A firefighting robot's motor bay opens downward through a 465 × 330 mm hole with 20 mm corners, and this part closes it. From the hole's centre, M12 studs stand 60 mm apart: eight on each long side at 187 mm and four at each end at 254.5 mm, each with a 14 mm collar at its root. The closed bay must hold an explosion of 0.67 MPa, tested at 1.0 MPa; the flat joint must be at least 25 mm wide outside the seal, and no hole may break through inside it. The inner face carries a charger and a fan. The part must also offer a towing point for 7 kN behind the hull's rear wall, which stands 296.5 mm behind the centre. It meets stones and water, and 150 are made a year.

A flat plate gives the joint its width without machining the whole face, so the hatch is laser-cut from 12.7 mm S235 and only its rim and the O-ring groove are milled. As rolled, the rim won't do: a flameproof joint needs faces of Ra 6.3 µm or better and a gap of 0.2 mm at most. Before the groove is cut, 0.5 mm comes off the inner face, from 3 mm inside the hole's edge outward and along the towing tongue as far as the hull's rear wall. The middle stays 0.5 mm proud, inside the hole, and carries charger and fan. The milled face is greased, not painted. The hull's face must match it: the hull's designer is asked to mill 0.5 mm off the belly over the whole hatch and 2 mm beyond its edges, once the hull is welded and before the studs go on, and to leave it unpainted. The groove's centreline runs 3.5 mm outside the opening; it is 3.8 mm wide and 2.4 mm deep. Beyond it the joint is 28.6 mm wide at the ends and 29.6 mm at the sides. The 24 holes are 15 mm, to pass the studs' collars, and leave 9.1 mm to the groove.

At 1.0 MPa the studs share 159 kN, 6.6 kN each. The plate is the weak spot: along the studs, where milling leaves 12.2 mm, its surface reaches about 400 MPa, above the 235 MPa yield. With merely supported edges it would fold at about 1.2 MPa, so it should hold, but the pressure test must show whether it stays flat.

The plate runs on behind the hull as a tongue with a 36 mm eye. The tow load then goes straight to the studs. With 18 mm of metal on each side of the eye, 7 kN gives 15 MPa.

CAD program (FreeCAD, mm):

```python
"""Belly hatch, drawn upside down from the centre of the hull's hole: its inner face lies on z = 0, and the joint's milled face, with the groove, on z = 0.5; z points down, out of the hull, and -x to the rear."""

import math
import FreeCAD as App
import Part
from FreeCAD import Vector

P13 = 12.7
STUD_CLEAR = {5: 7, 8: 10, 12: 15}
BAYS = {"motor": (482.5, 465), "battery": (1077.5, 485)}  # middle, forward of the robot's own zero like TOW_EYE_X, and length of each bay's hole; the battery bay has another lid
BAY_WIDTH, FLAMEPATH, LID_SCREW_OUT = 330, 35, 22
LID_STUD = 12
LID_STUDS = (8, 4)
LID_STUD_PITCH = 60
SEAL_OUT = 3.5
SEAL_GROOVE = 3.8
SEAL_DEPTH = 2.4
BAY_CORNER = 20
TOW_EYE_X = 150
HULL_REAR = 186  # outer face of the hull's rear wall, from the same zero
RIM_CUT, RIM_IN = 0.5, 3  # milled off for the flameproof joint, from this far inside the hole's edge


def polar(radius, angle, centre=(0, 0)):
    return Vector(centre[0] + radius * math.cos(math.radians(angle)), centre[1] + radius * math.sin(math.radians(angle)), 0)


def wrap(*circles):
    """The edges of a band laid round circles (centre, radius), clockwise."""
    spans = []
    for (a, ra), (b, rb) in zip(circles, circles[1:] + circles[:1]):
        side = math.degrees(math.atan2(b[1] - a[1], b[0] - a[0]) + math.acos((ra - rb) / math.dist(a, b)))
        spans.append((polar(ra, side, a), polar(rb, side, b), side))
    edges = []
    for k, (start, end, side) in enumerate(spans):
        (centre, radius), following = circles[(k + 1) % len(circles)], spans[(k + 1) % len(spans)]
        middle = polar(radius, side - (side - following[2]) % 360 / 2, centre)
        edges += [Part.LineSegment(start, end).toShape(), Part.Arc(end, middle, following[0]).toShape()]
    return edges


def web(*circles):
    """The flat face inside such a band."""
    return Part.Face(Part.Wire(wrap(*circles)))


def rounded_rectangle(length, width, radius):
    """A flat face centred on the origin."""
    x, y = length / 2 - radius, width / 2 - radius
    return web(((-x, -y), radius), ((-x, y), radius), ((x, y), radius), ((x, -y), radius))


def holes(points, d):
    """Round cutters through the plate."""
    return [Part.makeCylinder(d / 2, P13, Vector(x, y, 0)) for x, y in points]


def lid_screws(bay):
    half_length, half_width = BAYS[bay][1] / 2 + LID_SCREW_OUT, BAY_WIDTH / 2 + LID_SCREW_OUT
    along, across = ([(k - (count - 1) / 2) * LID_STUD_PITCH for k in range(count)] for count in LID_STUDS)
    return [(x, s * half_width) for x in along for s in (-1, 1)] + [(s * half_length, y) for y in across for s in (-1, 1)]


def seal_band(bay, width):
    """The run of a lid's O-ring, as a flat band."""
    outer, inner = (
        rounded_rectangle(BAYS[bay][1] + 2 * out, BAY_WIDTH + 2 * out, BAY_CORNER + out)
        for out in (SEAL_OUT + width / 2, SEAL_OUT - width / 2)
    )
    return outer.cut(inner)


def lid(bay):
    """The lid's plate with its groove, before the screw holes."""
    plate = rounded_rectangle(BAYS[bay][1] + 2 * FLAMEPATH - 2, BAY_WIDTH + 2 * FLAMEPATH, 15).extrude(Vector(0, 0, P13))
    groove = seal_band(bay, SEAL_GROOVE).extrude(Vector(0, 0, RIM_CUT + SEAL_DEPTH))  # SEAL_DEPTH is left below the milled face
    return plate.cut(groove)


eye = TOW_EYE_X - BAYS["motor"][0]
wall = BAYS["motor"][0] - HULL_REAR

tow_eye = web(((eye, 0), 36), ((eye + 70, 35), 10), ((eye + 70, -35), 10)).extrude(Vector(0, 0, P13))
part = lid("motor").fuse(tow_eye).removeSplitter()
part = part.cut(holes([(eye, 0)], 36) + holes(lid_screws("motor"), STUD_CLEAR[LID_STUD]))

# the joint's face, milled as far as the hull's rear wall; the middle stays proud, inside the hole
milled = Part.makeBox(2 * wall, 2 * wall, RIM_CUT, Vector(-wall, -wall, 0))
proud = rounded_rectangle(BAYS["motor"][1] - 2 * RIM_IN, BAY_WIDTH - 2 * RIM_IN, BAY_CORNER - RIM_IN).extrude(Vector(0, 0, RIM_CUT))
part = part.cut(milled.cut(proud))

result = part
Part.show(result)
```
